Connects a track sprocket to a hydraulic motor. Zero is the large end of the motor shaft's taper, counting outward.

Motor side: 45 mm taper, 1:10, 54 mm long, with a 12 × 8 × 28 key. An M30 × 2 thread follows; its nut presses on a 56 mm washer, 4 mm thick.

Sprocket side: the sprocket's inner seat is at 46.4 mm. It is 14 mm thick there, with a 72 mm bore and five 15.5 mm holes for M14 screws of grade 10.9 on a 106 mm circle. A ring and the screw heads lie outside it.

Peak torque is 850 N m, in both directions, and the track pulls sideways with 8 kN, or 20.3 kN when a stone jams it at peak torque. The depot must be able to change a worn sprocket without disturbing the taper, and to pull the hub off when a motor fails. Mud and water reach it. 200 a year.

The taper has to carry the torque: the short key alone would be crushed. With 80 kN from the nut and friction of 0.12, the cone holds about 80 / 0.17 × 0.12 × 21 mm = 1.2 kN m, over the 850 N m peak. Such a grip stretches the hub, so it is 42CrMo4, turned, broached for the key and zinc plated.

The taper is 56 mm long, 2 mm more than the shaft's, so the washer stays clear of the shaft's shoulder and the nut can always draw tighter. A 62 mm recess takes the washer.

The sprocket sits outside a 132 × 14 mm flange, on a 71.85 mm spigot that stops 1 mm short of its face. Five M14 threads go through the flange. At 75 kN a screw, friction alone holds 5 × 75 × 0.12 × 53 mm = 2.4 kN m. With the sprocket off, the same threads take a puller.

The part in OpenSCAD (millimetres):

```openscad
// Sprocket hub. Bored and keyed for the ISO 775 shaft end of 45; z = 0 is the large end of the taper. The flange's threads also take a puller.

$fn = 192;

BEAM = 70;
STOUT = 15.88;
HEAVY = 19.05;
LEAD_IN = 1;
BREAK = 0.5;
CAST_R = 3;
SHAFT_D = 45;
TAPER = 0.1;
TAPER_FROM = 28;
CONE_L = 54;
KEY_W = 12;
KEY_H = 8;
KEY_FLOOR = 16.15;
MOTOR_X = BEAM / 2 + STOUT + HEAVY;
SPROCKET_W = 37;
SPROCKET_BOSS_T = 14;
SPROCKET_BORE = 72;
SPROCKET_CIRCLE = 106;
SPROCKET_BOLTS = 5;
SPROCKET_M = 14;
DRIVE_HUB_D = 132;
DRIVE_FLANGE_T = 14;
DRIVE_SPIGOT_D = SPROCKET_BORE - 0.15;
DRIVE_RECESS_D = 62;
SPROCKET_SEAT = SPROCKET_W / 2 - SPROCKET_BOSS_T;
DRIVE_SEAT = MOTOR_X - TAPER_FROM + SPROCKET_SEAT;
DRIVE_HUB_L = DRIVE_SEAT + SPROCKET_BOSS_T - LEAD_IN;
TAPER_L = CONE_L + 2;  // the nut draws the hub onto the cone, and its washer stays clear of the shaft's shoulder
KEYWAY_TO = KEY_FLOOR + KEY_H + 0.3;

eps = 0.01;

body = DRIVE_SPIGOT_D / 2;
flange = DRIVE_HUB_D / 2;
back = DRIVE_SEAT - DRIVE_FLANGE_T;
length = DRIVE_HUB_L;

// An outline of (radius, z) points to revolve about Z.
module half_section() {
    polygon(concat(
        [[SHAFT_D / 2 + BREAK, 0], [body - LEAD_IN, 0], [body, LEAD_IN]],
        // the cast corner between the body and the flange
        [for (a = [180:-5:90])
            [body + CAST_R + CAST_R * cos(a), back - CAST_R + CAST_R * sin(a)]],
        [[flange - BREAK, back], [flange, back + BREAK],
         [flange, DRIVE_SEAT - BREAK], [flange - BREAK, DRIVE_SEAT],
         [body, DRIVE_SEAT], [body, length - BREAK], [body - BREAK, length],
         [DRIVE_RECESS_D / 2, length], [DRIVE_RECESS_D / 2, TAPER_L],
         [(SHAFT_D - TAPER * TAPER_L) / 2, TAPER_L],
         [(SHAFT_D - TAPER * BREAK) / 2, BREAK]]
    ));
}

difference() {
    rotate_extrude() half_section();

    // keyway
    translate([0, -KEY_W / 2, -eps])
        cube([KEYWAY_TO, KEY_W, length + 2 * eps]);

    // sprocket bolts
    for (i = [0:SPROCKET_BOLTS - 1])
        rotate([0, 0, i * 360 / SPROCKET_BOLTS])
            translate([SPROCKET_CIRCLE / 2, 0, -eps])
                cylinder(d = SPROCKET_M, h = length + 2 * eps);
}
```
